In a pipetting robot each of two pipettes rides up and down on its own rail, driven by a screw. This block joins carriage, nut and pipette plate. The two sides are mirrored, but I want one part for both: 300 a year.

Datum is the centre of the carriage's face, which has four M3 threads on a 20 mm square.
- The 8 mm lead screw runs 6.5 mm inboard and 22 mm out. Its nut lies on the block's upper end, 21 mm up, with a 10.2 mm barrel and four holes on a 16 mm circle.
- The pipette plate stands upright, 17 mm inboard. It has a hole and a slot for 4 mm dowels, 15 mm up and down, 4 mm out, and 4.5 mm holes 6 and 31 mm out.
- Outboard, a cable anchor 5 mm high carries a 3.9 mm bundle, 14 mm out. The cover is 15.5 mm outboard.

Pressing tips on pushes the pipette up with 300 N, 37.8 mm inboard and 29 mm out.

Three faces must stand true to each other here: the carriage seat, the nut's seat and the side that takes the pipette plate. I mill them on one aluminium block.

The block is an upright, 20 mm wide and 36 mm deep, on a foot 7 mm thick. The upright stops 3 mm outboard of centre. That leaves 12.5 mm to the cover for the anchor and its bundle, which need about 9 mm.

To serve both sides, the block is turned end for end. It is therefore symmetrical about its mid-height, and both ends have the nut's four M3 threads. The screw passes through a 10.5 mm bore.

The carriage's screws sit on the foot. Two of them lie under the upright and are reached through 6 mm bores, before the lead screw goes in.

The tip force acts 25 mm in front of the dowels: 300 N × 25 mm = 7.5 N m. With the dowels 30 mm apart, that is 250 N on each, besides the lift itself. Two M4 screws clamp the plate.

CAD program (CadQuery, mm):

```python
"""Z slider. Lies on a Z carriage; turned over, the same piece serves the other side.

Drawn from the centre of the carriage's face: X points outboard, Y up along the rail, Z out from the carriage.
"""

import cadquery as cq

PITCH = {2.5: 0.45, 3: 0.5, 4: 0.7, 5: 0.8, 8: 1.25}
CLEAR = {2.5: 2.9, 3: 3.4, 4: 4.5, 5: 5.5, 8: 9}

RAIL_TOP, RAIL_ACROSS, RAIL_HOLES = 13, 27, 10
DOWEL = 4
DOWEL_L = 10
DOWEL_FIT = 0.02
PLATE_Y = 42
Z_RAIL_X = 54
Z_SCREW = (47.5, 7)
SLIDER, SLIDER_FOOT, SLIDER_ANCHOR = (20, 42, 36), 7, 14
SLIDER_HOLES = [(0, 6), (0, 31)]
SLIDER_DOWELS = [(-15, 4), (15, 4)]
MOUNT_X = 37
NUT_BARREL, NUT_CIRCLE = 10.2, 16


def drill(places, d, depth):
    """Cylinders at the places, running into the part along the workplane's normal."""
    return places.circle(d / 2).extrude(depth)


def tap_blind(places, m, depth):
    return drill(places, m, depth).union(drill(places, m - PITCH[m], depth + 2 * PITCH[m]))


def ream_blind(places, d, depth):
    return drill(places, d, depth).union(drill(places, round(d - 0.2, 1), depth + 0.7))


wide, high, deep = SLIDER
side, x, z = MOUNT_X - Z_RAIL_X, Z_SCREW[0] - Z_RAIL_X, PLATE_Y - RAIL_TOP - Z_SCREW[1]

base = cq.Workplane("XY", origin=(side, 0, 0))
foot = base.box(RAIL_ACROSS / 2 - side, high, SLIDER_FOOT, centered=(False, True, False))
body = base.box(wide, high, deep, centered=(False, True, False))
slider = foot.union(body)

# Rail carriage screws, with their heads down on the foot
slider = (
    slider.copyWorkplane(cq.Workplane("XY", origin=(0, 0, deep)))
    .rarray(2 * RAIL_HOLES, 2 * RAIL_HOLES, 2, 2)
    .cboreHole(CLEAR[3], 6, deep - SLIDER_FOOT)
)

# Z nut: barrel right through, flange screws from both ends
slider = slider.cut(drill(cq.Workplane("XZ", origin=(x, high / 2, z)), NUT_BARREL + 0.3, high))
for plane, y in (("XZ", high / 2), ("ZX", -high / 2)):
    flange = cq.Workplane(plane, origin=(x, y, z)).polarArray(NUT_CIRCLE / 2, 45, 360, 4)
    slider = slider.cut(tap_blind(flange, 3, 5.5))

# Side that takes the mount plate
mount = cq.Workplane("YZ", origin=(side, 0, 0))
slider = slider.cut(tap_blind(mount.pushPoints(SLIDER_HOLES), 4, 9.5))
slider = slider.cut(ream_blind(mount.pushPoints(SLIDER_DOWELS), DOWEL - DOWEL_FIT, DOWEL_L / 2))

# Anchor screw on the opposite side
slider = slider.cut(tap_blind(cq.Workplane("ZY", origin=(side + wide, 0, SLIDER_ANCHOR)), 3, 5))

result = slider
```
